150 a year are needed of the plate that joins a robot arm's cast foot to the 200 mm square steel tube under it. Take the arm's upright axis and the plate's top face as datum. The foot is 280 square and held by eight M16 screws, at (±90, ±118) and (±118, ±90), which reach 21 mm below the face. Two 10 mm dowels, at (45, 122) and (-45, -122), stand 10 mm deep in the plate and locate the foot. A cable tube's flange, 90 across, hangs 5 mm below the face on the axis, and the leads pass down through it. The joint carries up to 3.5 kN m of tilt, or 4.5 kN m of twist. A sheet lid surrounds the plate with an opening 313 square, and hands work near that edge.

The foot needs a flat face, deep threads and two exact holes. I cut the plate from S235, weld it to the tube, and only then grind, tap and ream it, since welding would pull a finished face out of true.

It is 310 square, which leaves 1.5 mm to the lid all round. The thickness is 24.6 after grinding, so the screws' 21 mm of thread lies wholly in the plate. The arm turns, so the tilt can point straight at a screw, 148 from the axis. At 3.5 kN m that screw sees 3.5 x 10⁶ x 148 / 88,100 = 5.9 kN, little for M16. Twist asks 4,500 / (8 x 0.148) = 3.8 kN of friction at each.

The middle hole is 110, which clears the 90 mm flange by 10 on each side. The dowel holes are reamed 10 mm deep and stay blind, so the dowels cannot drop through. The top outer edge is broken by 0.3 for the hands.

CAD program (build123d, mm):

```python
"""Mounting plate. z = 0 is its underside, so the top face, the brief's datum, lies at z = 24.6."""

import math
from collections import defaultdict, namedtuple
from functools import cache
from build123d import *

EDGE_BREAK = 0.3  # on the top outer edge, which a hand meets, dressed before coating
OUTPUT_PIN = (10, 20, 10)
PITCH = {3: 0.5, 4: 0.7, 5: 0.8, 6: 1, 8: 1.25, 10: 1.5, 12: 1.75, 16: 2}
TAP_DRILL = {3: 2.5, 4: 3.3, 5: 4.2, 6: 5, 8: 6.8, 10: 8.5, 12: 10.2, 16: 14}
FOOT_BOLT = (90, 118)
FOOT_PIN_AT = (45, 122)
HEAD_W, HEAD_T, HEAD_HOLE = 310, 24.6, 110
WAYS = {"+X": (1, 0, 0), "-X": (-1, 0, 0), "+Y": (0, 1, 0), "-Y": (0, -1, 0), "+Z": (0, 0, 1), "-Z": (0, 0, -1)}
ON_AXIS = ((0, 0),)
CUT = Mode.SUBTRACT
Holes = namedtuple("Holes", "spots d depth kind sink fine lead", defaults=("clear", None, 0, 0))  # kind: clear, blind, tap, tap through, ream, ream all (down to the drill's cone), ream through; sink: a counterbore (across, high) above the plane; fine: a fine pitch; lead: a chamfer
Seat = namedtuple("Seat", "spots d rise lead", defaults=(0,))  # a round recess, face or bore with its floor on the plane
Flat = namedtuple("Flat", "spots long wide rise corner", defaults=(0,))  # a rectangular one
Slot = namedtuple("Slot", "spots long wide depth lead")  # a round-ended slot below the plane, along its x
BLIND = ("blind", "tap", "ream", "ream all")


def corners(a, b, about=(0, 0)):
    return [(about[0] + i * a, about[1] + j * b) for i in (-1, 1) for j in (-1, 1)]


def on(way, level, points=ON_AXIS):
    """Planes at that level which look along way. Points are (y, z), (x, z) or (x, y)."""
    k = "XYZ".index(way[1])
    return [Plane((*p[:k], level, *p[k:]), x_dir=(1, 0, 0) if k else (0, 1, 0), z_dir=WAYS[way]) for p in points]


def across(axis, level):
    return {"X": Plane.YZ.offset(level), "Y": Plane.XZ.offset(-level), "Z": Plane.XY.offset(level)}[axis]


def outline(points):
    """A closed sketch through corners (u, v), or (u, v, radius)."""
    if sum(a[0] * b[1] - a[1] * b[0] for a, b in zip(points, [*points[1:], points[0]])) < 0:
        points = points[::-1]
    with BuildSketch() as shape:
        Polygon(*[p[:2] for p in points], align=None)
        for u, v, radius in (p for p in points if len(p) > 2 and p[2]):
            fillet(shape.vertices().sort_by_distance((u, v, 0))[0], radius)
    return shape.sketch


def discs(d, points=ON_AXIS):
    with BuildSketch() as shape:
        with Locations(*points):
            Circle(d / 2)
    return shape.sketch


def tiles(long, wide, corner=0, points=ON_AXIS):
    with BuildSketch() as shape:
        with Locations(*points):
            RectangleRounded(long, wide, corner) if corner else Rectangle(long, wide)
    return shape.sketch


def slots(long, wide, points=ON_AXIS, angle=0):
    with BuildSketch() as shape:
        with Locations(*points):
            SlotOverall(long, wide, rotation=angle)
    return shape.sketch


def prism(axis, sketch, start, end, mode=Mode.ADD, taper=0):
    """Extrudes the sketch along an axis, or along the normal of a plane."""
    plane, way = (across(axis, start), Vector(WAYS["+" + axis])) if isinstance(axis, str) else (axis.offset(start), axis.z_dir)
    extrude(plane * sketch, amount=abs(end - start), dir=way * math.copysign(1, end - start), taper=taper, mode=mode)


def rod(axis, d, start, end, points=ON_AXIS, mode=Mode.ADD):
    prism(axis, discs(d, points), start, end, mode)


def spun(profile):
    """A solid of revolution about z; the profile is (radius, height), or (radius, height, fillet)."""
    with BuildPart() as solid:
        revolve(Plane.XZ * outline(profile), Axis.Z)
    return solid.part


def pitch_of(holes):
    return holes.fine or PITCH[holes.d]


def drill_depth(holes):
    """A blind thread is drilled three pitches deeper, a reamed hole 2 mm."""
    return holes.depth + (3 * pitch_of(holes) if holes.kind == "tap" else 2 if holes.kind == "ream" else 0)


def drill_size(holes):
    if holes.kind.startswith("tap"):
        return holes.d - holes.fine if holes.fine else TAP_DRILL[holes.d]
    return round(holes.d, 1) - 0.25 if holes.kind.startswith("ream") else holes.d


def pin_seats(spots, pin, kind="ream", play=0):
    """Holes that dowels are pressed into, or with play, bonded into."""
    return Holes(spots, pin[0] + play, pin[1] - pin[2], kind)


def cutter(feature):
    """The room that a machined feature takes."""
    if isinstance(feature, Flat):
        with BuildPart() as room:
            prism("Z", tiles(feature.long, feature.wide, feature.corner), 0, feature.rise)
        return room.part
    if isinstance(feature, Slot):
        with BuildPart() as room:
            prism("Z", slots(feature.long, feature.wide), 0, -feature.depth)
            prism("Z", slots(feature.long + 2 * feature.lead, feature.wide + 2 * feature.lead), 0, -feature.lead, taper=45)
        return room.part
    r = feature.d / 2
    if isinstance(feature, Seat):
        mouth = [(r, feature.rise - feature.lead), (r + feature.lead, feature.rise)] if feature.lead else [(r, feature.rise)]
        return spun([(0, 0), (r, 0), *mouth, (0, feature.rise)])
    mouth = [(r, 0), (feature.sink[0] / 2, 0), (feature.sink[0] / 2, feature.sink[1]), (0, feature.sink[1])] if feature.sink else dict.fromkeys([(r, -feature.lead), (r + feature.lead, 0), (0, 0)])
    if feature.kind in BLIND:
        core, deep = drill_size(feature) / 2, drill_depth(feature)
        bottom = dict.fromkeys([(core, -deep), (core, -feature.depth), (r, -feature.depth)])
        return spun([(0, -deep - 0.6 * core), *bottom, *mouth])
    return spun([(0, -feature.depth), (r, -feature.depth), *mouth])


def machine(features):
    """Cuts a table of machined features, one after the other."""
    for feature in features.values():
        room = cutter(feature)
        add([spot * room for spot in feature.spots], mode=CUT)


def dressed(blank, *points, reliefs=()):
    """A cut piece with the edges broken round each skin that a point lies on. A skin runs on over its bends.
    Round holes stay as cut, and so do the bend reliefs, each given by a point on its cut face."""
    with BuildPart() as piece:
        add(blank)
        faces_at = defaultdict(list)
        for face in piece.faces():
            for edge in face.edges():
                faces_at[edge].append(face)
        smooth = lambda edge: faces_at[edge][0].normal_at(edge @ 0.5).get_angle(faces_at[edge][-1].normal_at(edge @ 0.5)) < 1
        skin = [piece.faces().sort_by_distance(point)[0] for point in points]
        for face in skin:
            skin += [other for edge in face.edges() if smooth(edge) for other in faces_at[edge] if other not in skin]
        left = [edge for point in reliefs for edge in piece.faces().sort_by_distance(point)[0].edges()]
        chamfer([edge for face in skin for edge in face.edges() if not (edge.is_closed or smooth(edge) or edge in left)], EDGE_BREAK)
    return piece.part


FOOT_POINTS = corners(*FOOT_BOLT) + corners(*FOOT_BOLT[::-1])
FOOT_PINS = [(side * FOOT_PIN_AT[0], side * FOOT_PIN_AT[1]) for side in (-1, 1)]
HEAD_TAPS = Holes(on("+Z", HEAD_T, FOOT_POINTS), 16, HEAD_T, "tap through")
HEAD_PINS = pin_seats(on("+Z", HEAD_T, FOOT_PINS), OUTPUT_PIN, "ream all")


@cache
def mounting_plate_blank():
    with BuildPart() as plate:
        prism("Z", tiles(HEAD_W, HEAD_W, 10), 0, HEAD_T)
        rod("Z", HEAD_HOLE, 0, HEAD_T, mode=CUT)
        machine({"bolts": HEAD_TAPS, "pins": HEAD_PINS})
    return plate.part


result = dressed(mounting_plate_blank(), (HEAD_HOLE, 0, HEAD_T))
```
